This frame holds and guides 104 keys over a dome mat.

Datum: board face z = 0; x, y from the main field's front left corner.

Cells in 19 mm units, front row first:
- Main: 1 1 1 1 4, seven 1s; 2, thirteen 1s; 1.5, eleven 1s, 1.5, 1; 1.25, twelve 1s, 0.75, 1; 0.75, twelve 1s, 1.25, 1; then 17 equal keys, 14 mm deep, over 285 mm.
- Pad from x = 295: 2 1; four rows 1 1 1; fourth column 2, 2, 1 deep.

Caps are 2 mm under cell size, with flanges 0.7 out at front and back (pad's fourth column: left and right), tops at z = 4.6. Travel 2.5. Deck underside: 8.7.

Keys from 1.5 units have 1.2 mm wires whose ends slide on the board at both cell ends, 5.9 before centre (upright keys: front one right, rear one left).

Board and tray (underside −3.3) have holes of 3.2 and 3.4 mm: y −3.4, x 16, 58.5, 101, 186, 228.5, 271, 356; y 112.4, x 16, 101, 186, 271; (356, 98.4).

3,000 yearly.

One ABS moulding can guide every cap, so the keys' spacing comes from a single tool. Bars 1.6 wide at the foot leave a 17.4 opening round a 17 mm cap: 0.2 of play a side. The cap's flanges span 18.4, so each catches by 0.5. The grid is 3.9 deep, from 4.6 to 8.5, just under the deck, and its openings widen upward by 1 degree of draft.

Ten bosses, 6 in diameter, reach down to the board and take thread-forming screws through the tray. Two pegs of about 3 mm go on through board and tray and locate the stack.

Fourteen forks hang from the bars at the ends of the long keys. Each has a slot 3 wide and 1.3 high at the board, in which the wire's end slides but can't lift.

The number pad stands 10 mm off, so six webs, 2 wide, tie it to the main field. A tab at the front edge takes the gate, clear of the key openings.

CAD program (FreeCAD, mm):

```python
"""Key frame. The main field's front left corner, on the board's face, lies at (-186, 104, 10.1)."""

import math

import FreeCAD as App
import Part
from FreeCAD import Vector

T = 1.21
BOARD_T = 1.6
FLOOR_Z = 8
TRAY_Z = FLOOR_Z - T
PITCH, TOP_ROW, KEYS_X, NUMBERS_X, KEYS_Y = 19, 14, -186, 109, 104
LINER_T = 0.5
BOARD_Z = FLOOR_Z + LINER_T + BOARD_T  # the keyboard board's top
KEY_Z = 13.9
FLANGE_T = 0.8
GRID_Z, GRID_H, GRID_BAR, GRID_RIM = KEY_Z + FLANGE_T, 3.9, 1.6, 1.5
CRANK_D = 1.2
FORK_Y, FORK_W, FORK_SLOT = -5.9, 5.2, 3  # the wire's ends slide between the board and two forks of the frame
BOSS_D, PILOT_D, DRAFT = 6, 2.3, 1
BLOCKS = [(KEYS_X, KEYS_X + 15 * PITCH, KEYS_Y, KEYS_Y + 5 * PITCH + TOP_ROW), (NUMBERS_X, NUMBERS_X + 4 * PITCH, KEYS_Y, KEYS_Y + 5 * PITCH)]
GRID_BOSSES = [(x, y) for block, xs in zip(BLOCKS, ((-170, -85, 0, 85), (170,))) for x in xs for y in (block[2] - 3.4, block[3] + 3.4)]
GRID_PEGS = [(x, KEYS_Y - 3.4) for x in (-127.5, 42.5)]  # they locate mat, board, liner and tray
GATE = (-10, KEYS_Y - 6.5)
CAPS = {"Function key": (15 * PITCH / 17, TOP_ROW), "Narrow key": (0.75 * PITCH, PITCH), "Letter key": (PITCH, PITCH),
        "Control key": (PITCH, PITCH), "Tab key": (1.25 * PITCH, PITCH), "Enter key": (1.5 * PITCH, PITCH),
        "Shift key": (2 * PITCH, PITCH), "Zero key": (2 * PITCH, PITCH), "Space bar": (4 * PITCH, PITCH)}
MAIN_ROWS = ["CCCLSCCCCCCC", "H" + 10 * "L" + "CCC", "E" + 11 * "L" + "EC", "T" + 12 * "L" + "NC", "N" + 12 * "L" + "TC", 17 * "F"]
NUMBER_ROWS = ["ZL", "LLL", "LLL", "LLL", "CCC"]
NUMBER_COLUMN = [("Shift key", 1, 90), ("Zero key", 3, 270), ("Letter key", 4.5, 90)]  # turned so that forks and flanges miss each other
WIRES = {"Enter key": "Short stabiliser", "Shift key": "Middle stabiliser", "Zero key": "Middle stabiliser", "Space bar": "Long stabiliser"}
LETTERS = dict(zip("FNLCTEHZS", CAPS))


def lay_keys():
    """Name, middle and turn of each key, row by row from the front."""
    keys = [(name, NUMBERS_X + 3.5 * PITCH, KEYS_Y + row * PITCH, turn) for name, row, turn in NUMBER_COLUMN]
    for left, rows in ((KEYS_X, MAIN_ROWS), (NUMBERS_X, NUMBER_ROWS)):
        for i, row in enumerate(rows):
            x = left
            for name in map(LETTERS.get, row):
                w, d = CAPS[name]
                keys.append((name, x + w / 2, KEYS_Y + i * PITCH + d / 2, 0))
                x += w
    return keys


KEYS = lay_keys()
LONG_KEYS = [(name, App.Placement(Vector(x, y, 0), App.Rotation(Vector(0, 0, 1), turn))) for name, x, y, turn in KEYS if name in WIRES]
FORKS = [at * App.Placement(Vector(s * CAPS[name][0] / 2, FORK_Y, 0), App.Rotation()) for name, at in LONG_KEYS for s in (-1, 1)]


def drafted(x, y, z, w, d, h):
    """A block on a w by d rectangle around (x, y, z) that narrows over its height, downwards if h is negative."""
    inset = abs(h) * math.tan(math.radians(DRAFT))
    wedge = Part.makeWedge(
        -w / 2, 0, -d / 2, -d / 2 + inset, -w / 2 + inset,
        w / 2, abs(h), d / 2, d / 2 - inset, w / 2 - inset,
    )
    return wedge.rotated(Vector(0, 0, 0), Vector(1, 0, 0), math.copysign(90, h)).translated(Vector(x, y, z))


def span(x0, x1, y0, y1):
    """A drafted block as high as the grid, between two x and two y."""
    return drafted((x0 + x1) / 2, (y0 + y1) / 2, GRID_Z, abs(x1 - x0), abs(y1 - y0), GRID_H)


def revolved(profile):
    """A solid of revolution about the z axis, from points (radius, z)."""
    points = [Vector(r, 0, z) for r, z in profile]
    face = Part.Face(Part.makePolygon(points + points[:1]))
    return face.revolve(Vector(0, 0, 0), Vector(0, 0, 1), 360)


fork = drafted(0, 0, GRID_Z, GRID_BAR, FORK_W, BOARD_Z - GRID_Z).cut(
    Part.makeBox(GRID_BAR, FORK_SLOT, CRANK_D + 0.1, Vector(-GRID_BAR / 2, -FORK_SLOT / 2, BOARD_Z))
)

boss = revolved([
    (PILOT_D / 2 + 0.05, BOARD_Z),
    (BOSS_D / 2 - 0.1, BOARD_Z),
    (BOSS_D / 2, GRID_Z),
    (BOSS_D / 2 - 0.1, GRID_Z + GRID_H),
    (PILOT_D / 2 + 0.05, GRID_Z + GRID_H),
    (PILOT_D / 2, GRID_Z),
])

peg = revolved([
    (0, TRAY_Z),
    (1.45, TRAY_Z),
    (1.55, GRID_Z),
    (BOSS_D / 2, GRID_Z),
    (BOSS_D / 2 - 0.1, GRID_Z + GRID_H),
    (PILOT_D / 2 + 0.05, GRID_Z + GRID_H),
    (PILOT_D / 2, GRID_Z),
    (0, GRID_Z),
])

blocks = [span(x0 - GRID_RIM, x1 + GRID_RIM, y0 - GRID_RIM, y1 + GRID_RIM) for x0, x1, y0, y1 in BLOCKS]

webs = []  # webs tie the number pad on
for i in range(6):
    webs.append(span(BLOCKS[0][1], NUMBERS_X, KEYS_Y + i * PITCH - 1, KEYS_Y + i * PITCH + 1))
webs.append(span(GATE[0] - 2, GATE[0] + 2, GATE[1], KEYS_Y))  # a tab takes the gate

# the key holes widen upwards, so they are drawn at the top and narrow down
flare = 2 * GRID_H * math.tan(math.radians(DRAFT))
holes = []
for name, x, y, turn in KEYS:
    w, d = CAPS[name]
    if turn:
        w, d = d, w
    holes.append(drafted(x, y, GRID_Z + GRID_H, w - GRID_BAR + flare, d - GRID_BAR + flare, -GRID_H))

bosses = [boss.translated(Vector(x, y, 0)) for x, y in GRID_BOSSES]
pegs = [peg.translated(Vector(x, y, 0)) for x, y in GRID_PEGS]

forks = []
for at in FORKS:
    placed = fork.copy()
    placed.Placement = at
    forks.append(placed)

frame = blocks[0].multiFuse(blocks[1:] + webs + bosses + pegs)
frame = frame.cut(holes)
frame = frame.multiFuse(forks).removeSplitter()

result = frame
Part.show(result)
```
